This axle joins the two legs of an indoor toy shopping cart and carries a free-turning wheel at each end, with up to 20 N on each wheel 15 mm outside the leg's bearing. Measured from the middle, the legs' inner planes are at 88.6 mm and their 14.2 mm bearing bores end at 108.1 mm; at its inner mouth each bore is crossed by a notch 3.4 mm wide, 22 mm long and 4.5 mm deep, leaning 45° from upright, in which the axle is held from turning. The wheels have 12.3 mm bores, 20.5 mm long, which begin 0.5 mm outside the bearing and open into a recess 20 mm across and 7 mm deep; they are pushed on last, need about 1 mm of end play and must stay on under a 90 N pull, and 60,000 axles are needed a year.

Twenty newtons on a short overhang allow a plastic axle, which can include its own stops and catches. I make it of polypropylene, in one piece, in a mould parted along its length. The 14 mm shaft is cored to a cross of 3 mm blades so that it cools evenly. Where the cross ends near the wheel, 20 N × 18 mm over 118 mm³ gives 3 MPa.

A 20 mm collar lies inside each leg and sets the axle's place. Keys beside it enter the notches.

The wheel runs on a whole 12 mm journal, 10.5 mm of it inside the hub. Beyond that a 4 mm slot parts the tip into two prongs. Their barbs stand 0.65 mm over the bore, squeeze together as the wheel goes on and spring out behind it. The prongs are relieved so that their edges stay off the bore. A slide at each end of the mould forms the slot and hollows the journal.

CAD program (CadQuery, mm):

```python
"""Front axle."""

from math import radians, tan
import cadquery as cq

PLAY = 0.2
HALF, FLARE = 88.5, 1.5  # half the room between the frames at x = 0; they spread toward the rear
AXLES = (3, 299)
WHEEL_W = 26
WELL_DEEP = 7
TIP_D = 13.6
TIP_LONG = 6.5
TIP_SLOT = 4
SHAFT_D, JOURNAL_D, BLADE, COLLAR_D, COLLAR_THICK, KEY_LONG = 14, 12, 3, 20, 2.5, 4
BEARING_LONG = 19.5
HUB_BACK = 1.5
END_PLAY = 0.5
PRONG_LONG, PRONG_RELIEF, JOURNAL_CORE = 10.5, 0.3, 7


def half(x):
    """Half the room between the frames at x."""
    return HALF + x * tan(radians(FLARE))


def quadrants(x0, x1, blade, r):
    """Four drafted pockets that leave a cross of two blades on a shaft along X."""
    return (
        cq.Workplane("XY", origin=(0, 0, -r - 1))
        .pushPoints([((x0 + x1) / 2, side * (blade / 2 + r / 2 - 0.1)) for side in (1, -1)])
        .rect(x1 - x0, r)
        .extrude(r + 1 - blade / 2, taper=1.5)
        .mirror("XY", union=True)
    )


def axle_catch(x):
    """How far out along the axle at x its barbs catch the wheel."""
    return half(x) + BEARING_LONG + HUB_BACK + WHEEL_W - WELL_DEEP + 2 * END_PLAY


def tip_core(x):
    """The slot that parts an axle's tip into two prongs, and the blind pocket behind it that cores the journal out."""
    root, end, gap = axle_catch(x) - PRONG_LONG, axle_catch(x) + TIP_LONG + 1, TIP_SLOT / 2
    slot = (
        cq.Sketch()
        .polygon([(root, -gap), (end, -gap - 0.2), (end, gap + 0.2), (root, gap), (root, -gap)])
        .vertices("<X")
        .fillet(1.5)
    )
    pocket = (
        cq.Workplane("ZY", origin=(root + 2, 0, 0))
        .slot2D(JOURNAL_CORE, TIP_SLOT - 0.1)
        .extrude(root + 2 - half(x) - BEARING_LONG, taper=0.6)
    )
    return cq.Workplane("XY").placeSketch(slot).extrude(SHAFT_D / 2 + 1, both=True).union(pocket)


x = AXLES[0]

collar, catch = half(x), axle_catch(x)
shoulder, root, end = collar + BEARING_LONG - PLAY, catch - PRONG_LONG, catch + TIP_LONG
r, journal, barb = SHAFT_D / 2, JOURNAL_D / 2, TIP_D / 2 + 0.2

key = (
    cq.Workplane("XY", origin=(collar - 1, 0, 0))
    .box(KEY_LONG + 1, COLLAR_D - 1, BLADE - 0.2, centered=(False, True, True))
    .edges("|Y and >X")
    .chamfer(0.9)
)

profile = (
    cq.Sketch()
    .polygon([
        (0, 0), (end, 0), (end - 0.5, journal - 1), (catch + 1, barb), (catch, barb), (catch, journal),
        (shoulder, journal), (shoulder - 0.1, r), (collar, r), (collar - 0.1, COLLAR_D / 2),
        (collar - COLLAR_THICK + 0.2, COLLAR_D / 2), (collar - COLLAR_THICK, r), (0, r), (0, 0),
    ])
    .vertices(cq.selectors.NearestToPointSelector((end - 0.5, journal - 1, 0)))
    .fillet(2)
)
shaft = (
    cq.Workplane("XZ")
    .placeSketch(profile)
    .revolve(360, (0, 0, 0), (1, 0, 0))
    .cut(quadrants(-5, collar - COLLAR_THICK - 0.2, BLADE, r))
    .cut(quadrants(collar + 0.2, shoulder - COLLAR_THICK, BLADE, r))
    .union(key)
)

# The prongs fall away toward the slot, so that its edges stay off the bore; the barbs fit the bore when squeezed
for start, long, wide, thick in (
    (root, PRONG_LONG, JOURNAL_D - 0.1, JOURNAL_D - 2 * PRONG_RELIEF),
    (catch, TIP_LONG, TIP_D, JOURNAL_D - 0.1),
):
    shaft = shaft.cut(
        cq.Workplane("YZ", origin=(start, 0, 0)).circle(TIP_D).slot2D(wide, thick).extrude(long)
    )

result = shaft.cut(tip_core(x)).mirror("YZ", union=True)
```
